A robot carries a loose chain hook on each side of its head, two in all each year. Each hook is a 6 mm plate that sits astride a fixed seat and is pulled down off it. It needs a backing on its inner side, so that it cannot lean inward while it sits and as it starts to slide.

The datum is midway between two level M5 screws, 21 mm apart, which hold the stack together. The seat is 6.6 mm thick and lies against your part. It reaches from 8 mm below the datum to 17 mm above, and is 44 mm wide at its lower edge, from which each side leans outward by 35° from upright. The hook's notch fits round the seat, so the hook has material only beside and below it. It drops by 28 mm before it is free. On the inner side, two spacer tubes of 10 mm press on your part round the screws.

The chain may push the hook sideways with about 20 N.

The hook needs a flat face behind it below the seat, where its notch leaves material. A 66 mm disc, centred 7 mm above the screws, reaches 26 mm below them, which is 18 mm below the seat. It backs the hook while it sits and over the first 18 mm of its drop; for the last 10 mm the hook hangs free of it.

A round outline has no corner for the hook or its cord to catch on.

I make it from 3 mm 6061, laser-cut, tumbled and powder-coated. A 20 N push near the rim is a light load for that thickness, and metal does not creep under the clamped spacer tubes as a plastic plate would. Tumbling breaks the cut edge that the hook slides past.

Two 5.5 mm holes take the screws. The seat is 0.6 mm thicker than the hook, so the clamped disc leaves the hook free. Three 4.5 mm holes lie near the upper rim.

The model, in CadQuery:

```python
"""Hook disc. y points up; the datum midway between the screws lies at x = -265.5, y = 648."""

import math
import cadquery as cq


def polar(r, angle, at=(0, 0)):
    return at[0] + r * math.cos(math.radians(angle)), at[1] + r * math.sin(math.radians(angle))


CLEAR4 = 4.5
CLEAR5 = 5.5
GUSSET = 3
HOOK_POSTS = [(-276, 648), (-255, 648)]
DISC = (-265.5, 655)
DISC_D = 66

plate = (
    cq.Workplane("XY")
    .moveTo(*DISC)
    .circle(DISC_D / 2)
    .extrude(GUSSET)
)
holes = (
    cq.Workplane("XY")
    .pushPoints(HOOK_POSTS)
    .circle(CLEAR5 / 2)
    .extrude(GUSSET)
    .pushPoints([polar(26, a, DISC) for a in (72, 90, 108)])
    .circle(CLEAR4 / 2)
    .extrude(GUSSET)
)

result = plate.cut(holes)
```
